The casing of a turbomolecular pump is a heavy stainless 304 tube that stands on an aluminium base. It needs a foot that joins it to the base, vacuum-tight and strong enough for a rotor crash. The datum is the base's top face.

- The tube is 212 mm outside, and its end is level with the datum. The foot becomes one piece with it.
- The base is 270 mm across, with eight M6 threads, 17 mm deep, on a 246 mm circle.
- An O-ring groove in the base runs from 216 to 225.1 mm diameter. The foot is its sealing face.
- If the rotor seizes, an estimated 2.8 kN m has to pass from casing to base.
- A curved label 15 mm high is stuck on the foot's outside. Screw heads must not stand proud.
- 30 pumps a year, one foot each.

A crash sets the load: shared by eight screws on a 246 mm circle, 2.8 kN m puts 2,800 / (8 x 0.123) = 2.8 kN sideways on each. The foot is therefore a solid ring, turned from 304 so that it can be TIG-welded to the 304 tube.

Its bore is 212.1 mm, which slips over the tube with 0.1 mm of play for welding. The outside matches the base at 270 mm. The flat underside covers the whole O-ring groove, with 2 mm to spare on the inside.

The ring is 17 mm thick. Counterbores 6 mm deep sink the M6 heads flush and leave 11 mm of steel under them. A 25 mm screw then reaches 14 mm into the aluminium, more than twice its diameter. Between the 1 mm chamfers, the rim keeps exactly the 15 mm that the label needs.

Both sides are turned, and the eight holes follow on the mill. Welding pulls the ring out of flat, and its underside has to seal. Ring and tube therefore start 1 mm longer at the bottom than drawn, and are faced together to size after welding, when the lower chamfer is cut too.

The model, in OpenSCAD:

```openscad
// Casing foot. z = 0 is the base's underside; the datum, its top face, lies at z = BASE_H.

$fn = 96;

WELD_PLAY = 0.1;
BASE_D = 270;
BASE_H = 146;
CASING_D = 212;
CASING_FOOT = 17;
CASING_PCD = 246;
CLEAR = 6.6;        // M6
COUNTERBORE = 11;   // M6
COUNTERBORE_DEPTH = 6;

eps = 0.01;

top = BASE_H + CASING_FOOT;
bore = (CASING_D + WELD_PLAY) / 2;
rim = BASE_D / 2;

// Places children on a bolt circle, straddling the axes.
module bolt_circle(d, count) {
    for (k = [0 : count - 1])
        rotate([0, 0, (180 + 360 * k) / count])
            translate([d / 2, 0, 0])
                children();
}

// A through hole with its counterbore, down from z = 0.
module counterbore_hole(d, head_d, head_depth, depth) {
    translate([0, 0, -depth - eps])
        cylinder(d = d, h = depth + 2 * eps);
    translate([0, 0, -head_depth])
        cylinder(d = head_d, h = head_depth + eps);
}

module foot() {
    difference() {
        rotate_extrude($fn = 360)
            polygon([
                [bore, BASE_H],
                [rim - 1, BASE_H],
                [rim, BASE_H + 1],
                [rim, top - 1],
                [rim - 1, top],
                [bore, top]
            ]);
        translate([0, 0, top])
            bolt_circle(CASING_PCD, 8)
                counterbore_hole(CLEAR, COUNTERBORE, COUNTERBORE_DEPTH, CASING_FOOT);
    }
}

foot();
```
